When a pole of a 600 V DC circuit breaker opens a 10 kA fault, this part leads the arc from the moving contact's horn, at X -18.2, Y 25.4, to the underside of a splitter stack, at Y 9 from X 4 to 22 (mm; X from mid-length, Y up from the back). It lies between ceramic walls 7.1 mm apart above Y 9.5, and in a slot from Y 7.1 to 8.3 below them, and is located by a 4.8 mm post at X -18.1, Y 20.55. Behind the post it carries a bimetal's root at X -22.8, Y 8 to 12, and a 1.5 mm² braid that brings 10 A all day; arc current must bypass the bimetal, a calibration screw at Y 10.6 pushes the root towards +X, and 600,000 are needed a year.

This is an arc rail and a bimetal's bracket in one, and a single bent strip can do both. Mild steel is enough, because the 10 A only crosses the short stretch between braid and bimetal, and it welds readily to the bimetal. The strip is stamped 1 mm thick with 1 mm inside bends, then nickel-plated against rust.

- **Width:** 7 mm nearly fills the 7.1 mm between the walls, which leaves the arc little room to get round the edge.
- **Arc path:** the top passes 1.4 mm below the horn, so the arc has a short jump. The strip then slopes down at 57 degrees and runs flat to X 22, 0.8 mm under the first splitter.
- **Location:** three faces wrap the post with about 0.05 mm to spare.
- **Leg:** it hangs free behind the post. The screw pushes 12.9 mm below the top strip's middle, so the leg bends and tilts the bimetal. The braid joins this leg, so arc current leaves without passing through the bimetal.

CAD program (FreeCAD, mm):

```python
"""Arc runner."""

import math

import FreeCAD as App
import Part
from FreeCAD import Vector

BEND_R = 1
STRIP_T, STRIP_W = 1, 7
RUNNER_PATH = [(22, 7.7), (-6.2, 7.7), (-16.5, 23.5), (-20.6, 23.5), (-22.3, 13), (-22.3, 7.5)]


def left_side(path, distance, radius):
    """Edges at a distance to the left of the path, whose corners are rounded by radius."""
    up = Vector(0, 0, 1)
    directions = [(b - a).normalize() for a, b in zip(path, path[1:])]
    start = path[0] + up.cross(directions[0]) * distance
    edges = []
    for corner, d1, d2 in zip(path[1:-1], directions, directions[1:]):
        half_turn = d1.getAngle(d2) / 2
        setback = radius * math.tan(half_turn)
        inward = (d2 - d1).normalize()
        along = (d1 + d2).normalize()
        arc_start = corner - d1 * setback + up.cross(d1) * distance
        arc_middle = corner + inward * (radius / math.cos(half_turn) - radius) + up.cross(along) * distance
        arc_end = corner + d2 * setback + up.cross(d2) * distance
        edges.append(Part.LineSegment(start, arc_start).toShape())
        edges.append(Part.Arc(arc_start, arc_middle, arc_end).toShape())
        start = arc_end
    end = path[-1] + up.cross(directions[-1]) * distance
    edges.append(Part.LineSegment(start, end).toShape())
    return edges, edges[0].Vertexes[0].Point, end


def bent_strip(path, thickness, width, radius=BEND_R):
    points = [Vector(x, y, -width / 2) for x, y in path]
    middle_radius = radius + thickness / 2
    left, left_start, left_end = left_side(points, thickness / 2, middle_radius)
    right, right_start, right_end = left_side(points[::-1], thickness / 2, middle_radius)
    edges = left + [Part.LineSegment(left_end, right_start).toShape()]
    edges += right + [Part.LineSegment(right_end, left_start).toShape()]
    return Part.Face(Part.Wire(edges)).extrude(Vector(0, 0, width))


runner = bent_strip(RUNNER_PATH, STRIP_T, STRIP_W)

result = runner
Part.show(result)
```
